One plate holds a crawler's electrics and upper deck above its rails, and is the earth point. x right, y forward of the rear axle, mm.

- Eight spacers below it: M3 screws from above, x ±48, y 28, 95, 155, 222.
- Mains supply, flat on top, x −59 to 65, y −5 to 220: M4 from below, x −22 and 28, y 32.5 and 182.5.
- M4 threads for deck (x ±86, y 65 and 189) and camera bracket (x ±14, y 266).
- M3 threads for converter (x −45, y 230.5 and 279.5) and brake resistor, which sheds up to 15 W (57.85, 250.7 and 18.15, 229.3).
- Boards hung below: M3, x ±33, y 39, 105, 118, 148, 161, 227.
- M4 earth stud at 5, −19.

The rails end at y = 285. Load under 5 kg. 20 a year.

The job is a flat, conducting sheet with many accurately placed holes, which is laser work. I take 5052 and leave it bare, so that the earth stud and the deck's feet bond to metal and the resistor's heat spreads.

The sheet is 3 mm thick. An M4 thread would get only four turns in it, so the threads are pressed-in nuts and standoffs, in 5.4 and 4.2 mm holes.

Most of the spacer screws lie under the supply, which must sit flat. All eight holes are therefore countersunk, 1.7 mm deep.

The body is 130 mm wide, which takes the supply up to its right edge. Between y = 44 and 210 it widens to 188 mm, to leave 5 mm of metal outside the holes for the deck's nuts. A 16 mm tab at the rear carries the earth stud clear of the supply, where a spanner reaches it. Outside corners are rounded to 3 mm.

The model, in CadQuery:

```python
"""Base plate."""

import cadquery as cq

RAIL_X = 48
RAIL_Y1 = 285
POST_YS = (28, 95, 155, 222)
PLATE_T, PLATE_W, PLATE_Y0 = 3, 130, -8
EAR_W, EAR_Y0, EAR_Y1 = 188, 44, 210
EARTH_AT, EARTH_TAB = (5, -19), 16  # the earth stud stands on a tab behind the supply
PSU_L = 225
PSU_X, PSU_Y0 = 3, -5
PSU_HOLES = [(x, PSU_L / 2 + y) for x in (-25, 25) for y in (-75, 75)]  # M4 in its base
DECK_Y = 127
DECK_SCREWS = [(x, DECK_Y + y) for x in (-86, 86) for y in (-62, 62)]
CARD_W, CARD_L, STOP_L, CARD_INSET, CARD_GAP = 76, 76, 40, 5, 3
DRIVER_YS, POWER_Y = (-50, 194), 72
STOP_Y = -(CARD_L + STOP_L) / 2 - CARD_GAP  # from a driver to its stop board
CARD_HOLES, STOP_HOLES = ([(x * (CARD_W / 2 - CARD_INSET), y * (length / 2 - CARD_INSET)) for x in (-1, 1) for y in (-1, 1)] for length in (CARD_L, STOP_L))
RESISTOR_AT = (38, 240)  # on the base plate, which cools it
RESISTOR_HOLES = [(way * 39.7 / 2, way * 21.4 / 2) for way in (-1, 1)]
CONVERTER_L = 42
CONVERTER_EAR = 6
CONVERTER_NOSE = (-45, 255)
BRACKET_SCREWS = [(x, 266) for x in (-14, 14)]
CLEAR = {2.5: 2.7, 3: 3.4, 4: 4.5, 5: 5.5}
CLINCH = {3: (4.2, 6.3, 1.5), 4: (5.4, 7.9, 2)}  # hole, body, height
SINK_D = 6.72  # ISO 10642 M3
POSTS = [(x, y) for x in (-RAIL_X, RAIL_X) for y in POST_YS]
FRONT_STANDOFFS = [*((x, DRIVER_YS[1] + y) for x, y in CARD_HOLES), *((x, DRIVER_YS[1] + STOP_Y + y) for x, y in STOP_HOLES)]
PLATE_STANDOFFS = [*FRONT_STANDOFFS, *((x, POWER_Y + y) for x, y in CARD_HOLES)]
RESISTOR_SCREWS = [(RESISTOR_AT[0] + x, RESISTOR_AT[1] + y) for x, y in RESISTOR_HOLES]
PSU_SCREWS = [(PSU_X + x, PSU_Y0 + y) for x, y in PSU_HOLES]
CONVERTER_HOLES = [(0, y * (CONVERTER_L + CONVERTER_EAR + 1) / 2) for y in (-1, 1)]
NOSE_CONVERTER_SCREWS = [(CONVERTER_NOSE[0] + x, CONVERTER_NOSE[1] + y) for x, y in CONVERTER_HOLES]

PLATE_HOLES = [(PSU_SCREWS, CLEAR[4]), (DECK_SCREWS + BRACKET_SCREWS, CLINCH[4][0]), (NOSE_CONVERTER_SCREWS + RESISTOR_SCREWS + PLATE_STANDOFFS, CLINCH[3][0]), ([EARTH_AT], 4)]


def slab(width, length, x, y0):
    return cq.Workplane("XY").box(width, length, PLATE_T, centered=(True, False, False)).translate((x, y0, 0))


plate = (
    slab(PLATE_W, RAIL_Y1 - PLATE_Y0, 0, PLATE_Y0)
    .union(slab(EAR_W, EAR_Y1 - EAR_Y0, 0, EAR_Y0))
    .union(slab(EARTH_TAB, 2 * EARTH_TAB, EARTH_AT[0], EARTH_AT[1] - EARTH_TAB / 2))
    .edges("|Z")
    .fillet(PLATE_T)
)
for holes, d in PLATE_HOLES:
    plate = plate.faces(">Z").workplane(origin=(0, 0, PLATE_T)).pushPoints(holes).hole(d)
plate = plate.faces(">Z").workplane(origin=(0, 0, PLATE_T)).pushPoints(POSTS).cskHole(CLEAR[3], SINK_D, 90)

result = plate
```
